The front of the robot's right thigh is open between its two side plates. Close it, and guard the knee when the robot falls forward. Measure from the hip centre: y back, z up.

- The plates are 35 mm apart inside and 40 mm outside. Round the knee axis, at y = 0, z = -205, their edge has a 32.5 mm radius. Each offers two holes for 2.9 mm tapping screws, at y = -26, z = -143 and -167.
- The ankle motor's axis is at z = -105, and its case reaches forward to y = -29.7.
- The knee motor's case fills the gap between the plates round the knee axis, out to a 31.9 mm radius.
- The shin's cross-piece swings round the knee at a 36 mm radius, in front and below.
- A flat lid, 33 mm wide and 1.5 mm thick, covers the front from z = -84 to -134. It is held by six 2.2 × 6.5 mm tapping screws, 3 mm inboard and 13 mm outboard of the middle, at z = -90, -98 and -122.

Forty a year, and it should weigh little.

Nylon powder printing suits a curved, ribbed shell at 40 a year, since it needs no mould and PA12 takes knocks without shattering.

The front wall is 1.6 mm thick. Behind the lid it grows to a 5.2 mm pad, because each lid screw reaches 5 mm into it. The pad's back is at y = -30.3 and clears the ankle motor by 0.6 mm.

At the knee the shell becomes a curved guard between radii of 32.9 and 35.2 mm. It is 40 mm wide, so it covers the plates' edges as well as the gap. The shin's cross-piece passes 0.8 mm outside it. The guard wraps 50° down from the front.

Two bars run from plate to plate and take the side screws at both ends. A 2.5 mm rib inside each edge runs from the lower bar into the guard and carries a blow back to the screws. The front also has a shallow groove with a window at its lower end.

The model, in OpenSCAD:

```openscad
// Right thigh shield.

$fn = 96;
eps = 0.01;

THIGH = 205;
BOND = 0.1;
// for thread-forming screws in nylon
PILOT_2_2 = 1.7;
PILOT_2_9 = 2.3;
LAMINATE = 2.5;
LOBE_CIRCLE = 58.6;
BACK_Z = -33;
COVER = 2;
DRIVE_LENGTH = COVER - BACK_Z;
THIGH_HALF = DRIVE_LENGTH / 2;
SHIELD_Y = -35.5;
SHIELD_Z = [-84, -195];
SHIELD_WALL = 1.6;
SHIELD_PAD_Z = -134;
SHIELD_WINDOW_Z = [-188, -173];
KNEE_GUARD_R = [32.9, 35.2];
KNEE_GUARD_WRAP = 50;
KNEE_GUARD_TOP = [-37, -193];
SHIELD_RIB = [[-25, -167], [-26.5, -184], [-31.5, -194], [-32.9, -203]];  // inside each edge, from the lower screw into the guard
SHIELD_RIB_THICK = 2.5;
SHIELD_SCREWS = [[-26, -143], [-26, -167]];
LID_SCREWS = [for (x = [-3, 13], z = [-90, -98, -122]) [x, z]];  // outward, up

top = SHIELD_Z[0];
bottom = SHIELD_Z[1];
inside = SHIELD_Y + SHIELD_WALL;
pad = -LOBE_CIRCLE / 2 - 1;
half = THIGH_HALF - BOND;

function polar(r, angle) = [r * cos(angle), r * sin(angle)];

// Extrudes a (y, z) profile across the thigh, centred.
module across(width) {
    rotate([90, 0, 90]) linear_extrude(width, center = true) children();
}

// Extrudes an (outward, up) profile from y0 to y1.
module along_y(y0, y1) {
    translate([0, y0, 0]) rotate([90, 0, 180]) linear_extrude(y1 - y0) children();
}

module panel(u0, u1, v0, v1, r = 0) {
    offset(r = r) offset(delta = -r)
        translate([u0, v0]) square([u1 - u0, v1 - v0]);
}

module wall_profile() {
    panel(SHIELD_Y, inside, bottom, SHIELD_PAD_Z + 1);
    hull() {
        translate([SHIELD_Y + 2, top - 2]) circle(2);
        translate([pad - 0.5, top - 0.5]) circle(0.5);
        panel(SHIELD_Y, pad, SHIELD_PAD_Z, SHIELD_PAD_Z + 1);
    }
}

module guard_profile() {
    polygon(concat(
        [KNEE_GUARD_TOP],
        [for (a = [0 : KNEE_GUARD_WRAP]) polar(KNEE_GUARD_R[1], 180 + a) - [0, THIGH]],
        [for (a = [KNEE_GUARD_WRAP : -1 : 0]) polar(KNEE_GUARD_R[0], 180 + a) - [0, THIGH]],
        [[-KNEE_GUARD_R[0], KNEE_GUARD_TOP[1]]]
    ));
}

module boss_profile() {
    hull() {
        circle(3.3);
    }
}

module screw_boss_profile(y, z) {
    hull() {
        translate([y, z]) circle(3.3);
        for (dz = [-2.3, 2.3])
            translate([inside - 0.5, z + dz]) circle(1);
    }
}

module rib_profile() {
    polygon(concat(
        [[inside - 0.5, SHIELD_RIB[0][1]]],
        SHIELD_RIB,
        [[inside - 0.5, SHIELD_RIB[3][1]]]
    ));
}

// Closes the thigh's front between the side plates, and wraps round the knee as its guard.
module right_thigh_shield() {
    difference() {
        union() {
            across(2 * half) wall_profile();
            across(2 * (THIGH_HALF + LAMINATE)) guard_profile();
            along_y(inside - eps, inside + 1.5)
                panel(-7, 7, SHIELD_WINDOW_Z[0] - 3, SHIELD_PAD_Z + eps);
            for (p = SHIELD_SCREWS)
                across(2 * THIGH_HALF) screw_boss_profile(p[0], p[1]);
            difference() {
                across(2 * half) rib_profile();
                across(2 * (half - SHIELD_RIB_THICK)) offset(delta = 1) rib_profile();
            }
        }
        across(2 * (THIGH_HALF + eps))
            for (p = SHIELD_SCREWS) translate(p) circle(d = PILOT_2_9);
        along_y(SHIELD_Y - eps, SHIELD_Y + 1.5)
            panel(-5.5, 5.5, SHIELD_WINDOW_Z[0] - 1.5, SHIELD_PAD_Z, 1);
        along_y(SHIELD_Y - eps, pad)
            panel(-5.5, 5.5, SHIELD_WINDOW_Z[0], SHIELD_WINDOW_Z[1], 1);
        along_y(SHIELD_Y - eps, pad + eps)
            for (p = LID_SCREWS) translate(p) circle(d = PILOT_2_2);
    }
}

right_thigh_shield();
```
